- Cover for a desk robot's neck. It keeps fingers and eyes away from the tilt mechanism, and turns with the neck.
- Datum: the neck's vertical axis, y rearward, z from the desk.
- Below: it turns in a round well in the body's top, 66.2 mm across, with its floor at z 137.
- Fixing: two bosses at x ±24.5, y 0, tops at z 150, for 2.2 mm screws from above.
- Inside: stop posts rise to z 172, within x ±18 and y -23 to 13.
- The head tilts 22 degrees each way about an axis along x at y -5, z 162. The rim of its rear shell moves on a ball of 38.6 mm radius about that axis; the gap there should stay near 1 mm.
- A bracket 33.1 mm wide, 36.3 mm over its screw heads, and a 3 mm harness rise through the cover to the head. At full tilt the bracket reaches back to y 9.
- 10,000 a year, touched by hand.

The gap to the head must not change as the head tilts. Only a surface turned about the tilt axis does that, so the back of the collar rises into a hood: a circle round the neck's axis, 65.2 mm across and so hardly wider than the cup, turned about the tilt axis. It lies 37.6 mm from that axis at the middle of the back and 25.9 mm at x ±25. A plain cylinder would open a gap at one end of the tilt or foul at the other.

A ball of 37.6 mm radius would hold the gap only at the middle of the back. Toward the sides the cup lies inside such a ball, and at x ±25 the gap would open to nearly 3 mm when the head tilts right back. It would be widest near x ±33.5, where the straight sides of the shell's opening end: about 4 mm, even with the head level.

The shell's rim has to follow the hood. Its designer is asked to bring it in from the ball to a circle 67.2 mm across, turned about the same axis: 38.6 mm from it at the middle, and 27.4 mm instead of 29.4 mm at x ±25. The gap is then 1 mm over the hood and at most 1.4 mm over the cup's leaning side. The two parts belong together: against a rim left on the ball, the gap still reaches about 4 mm toward the sides.

Below, the collar is a cup 65 mm across, 0.6 mm clear of the well all round and 0.8 mm above its floor. It narrows upward by 0.7 degrees a side for the mould. The front ends in a flat roof at z 176; its underside at 174 clears the stop posts by 2 mm.

A window 38 mm wide lets bracket and harness out. It runs back to y 15, past the bracket's rearmost reach.

The load is a hand's touch, so 2 mm ABS is enough. Two screw wells reach down to the bosses and are covered by the head in use.

CAD program (CadQuery, mm):

```python
"""Neck collar."""

import math
import cadquery as cq

DRAFT = 0.7
LEAN = 1.5
ARM_WALL = 1.5
PLATE = 2
RIB = 1.2
SMALL = dict(d=2.2, length=6.5, pilot=1.7, clear=2.6, boss=4.4, well=4.7)
TILT_Y, TILT_Z = -5, 162  # ahead of the pan axis, so that the chin clears the deck
NECK_D, COLLAR_Z, COLLAR_TOP = 65, 137.8, 176
HOOD_R = 37.6  # from the tilt axis to the middle of the hood's back
HOOD_Y = 6
COLLAR_POST_X = 24.5
COLLAR_POST_Z = 150
COLLAR_WINDOW, COLLAR_WINDOW_Y = (38, 58), 15  # width and diameter; its rear edge


def tan(degrees):
    return math.tan(math.radians(degrees))


def peg(x, low, top, d, draft=DRAFT):
    """A round upright pin at x, d across at its low end; it grows by the draft on its way."""
    length = top - low
    cone = cq.Solid.makeCone(d / 2, d / 2 + length * tan(draft), length, cq.Vector(x, 0, low), cq.Vector(0, 0, 1))
    return cq.Workplane(obj=cone)


def beyond_hood(r):
    """What lies outside the hood, above the tilt axis: the hood is a circle round the neck's axis, turned about the tilt axis, r from it at the middle."""
    half, middle = r + TILT_Y, -TILT_Y
    return (
        cq.Workplane("XY", origin=(0, TILT_Y, TILT_Z))
        .moveTo(half, middle)
        .threePointArc((0, r), (-half, middle))
        .lineTo(-40, middle)
        .lineTo(-40, 60)
        .lineTo(40, 60)
        .lineTo(40, middle)
        .close()
        .revolve(180, (0, 0, 0), (1, 0, 0))
    )


def collar_skin(inset=0):
    """A cup whose back rises to a hood, turned about the tilt axis: a rim turned about the same axis keeps its distance at any tilt."""
    r, low, top = HOOD_R - inset, COLLAR_TOP - inset, TILT_Z + HOOD_R + 1
    cup = peg(0, COLLAR_Z - bool(inset), top, NECK_D - 2 * inset, -DRAFT)
    depth, grow = 40 + HOOD_Y + inset, (top - low) * tan(LEAN)
    front = (
        cq.Workplane("XY", origin=(0, HOOD_Y + inset - depth / 2, low))
        .rect(80, depth)
        .workplane(offset=top - low)
        .rect(80 + 2 * grow, depth + 2 * grow)
        .loft(ruled=True)
    )
    return cup.cut(beyond_hood(r)).cut(front)


def collar_window():
    """The way out for bracket and harness."""
    (width, d), low, top = COLLAR_WINDOW, COLLAR_TOP - 2 * PLATE, TILT_Z + HOOD_R + 1
    depth, height, r = d + COLLAR_WINDOW_Y, top - low, 3
    grow = height * tan(LEAN)
    lower = cq.Sketch().rect(width, depth).vertices().fillet(r)
    upper = cq.Sketch().rect(width + 2 * grow, depth + 2 * grow).vertices().fillet(r + grow)
    opening = (
        cq.Workplane("XY", origin=(0, COLLAR_WINDOW_Y - depth / 2, low))
        .placeSketch(lower, upper.moved(cq.Location(cq.Vector(0, 0, height))))
        .loft(ruled=True)
    )
    return opening.intersect(cq.Workplane("XY", origin=(0, 0, low)).circle(d / 2).extrude(height))


posts = (-COLLAR_POST_X, COLLAR_POST_X)

# the walls of the screw wells stay standing in the hollow
hollow = collar_skin(PLATE)
for x in posts:
    hollow = hollow.cut(peg(x, COLLAR_POST_Z, COLLAR_TOP, SMALL["well"] + 2 * RIB))

collar = collar_skin().cut(hollow)
for x in posts:
    collar = collar.cut(peg(x, COLLAR_POST_Z + ARM_WALL, COLLAR_TOP + 1, SMALL["well"]))

screw_holes = (
    cq.Workplane("XY", origin=(0, 0, COLLAR_POST_Z - 1))
    .pushPoints([(x, 0) for x in posts])
    .circle(SMALL["clear"] / 2)
    .extrude(ARM_WALL + 2)
)

result = collar.cut(screw_holes).cut(collar_window())
```
